A ram lifts a floor scrubber's squeegee through a steel pin, 7.9 mm in diameter, that crosses a channel-shaped arm; we need the piece that keeps the ram's eye midway between the arm's cheeks, one on each side, so 2,000 a year. Measured from the channel's middle plane, the cheeks' inner faces stand at 31 mm and the eye's faces at 14.5 mm on either side, the pin floats 20 mm up and down in upright slots 8.3 mm wide, and the channel's web comes within 18 mm of its axis. The lifting force goes through the pin, so this piece only locates, but it gets wet with detergent and has to slide along the cheek as the pin floats.

The gap on each side is 31 − 14.5 = 16.5 mm. A sleeve 16 mm long leaves 1 mm of play over the pair, so nothing binds as the pin floats.

It carries no lifting load and rubs on a steel cheek in the wet, which suits acetal: it neither rusts nor needs grease. The bore is 8.2 mm, an easy fit on the 7.9 mm pin, so the pin can be drawn by hand.

The outside is 18 mm. That overlaps the 8.3 mm slot by almost 5 mm on each side, so the sleeve cannot wander into it, and it stays 9 mm clear of the web. Both outer edges have a 0.5 mm chamfer.

At 2,000 a year it is turned from rod, since a plain sleeve does not repay a mould.

The part in CadQuery (millimetres):

```python
"""Pin spacer. Keeps the actuator's eye midway between the lift arm's cheeks.

z runs along the pin from the sleeve's end at the eye, not from the channel's middle plane.
"""

import cadquery as cq

CLEVIS_GAP = 30
ARM = 4
ARM_HALF = 35

d, length, edge = 18, ARM_HALF - ARM - CLEVIS_GAP / 2, 0.5

result = (
    cq.Workplane("XY")
    .circle(d / 2)
    .extrude(length)
    .faces("<Z or >Z")
    .edges()
    .chamfer(edge)
    .faces(">Z")
    .workplane()
    .hole(8.2)
)
```
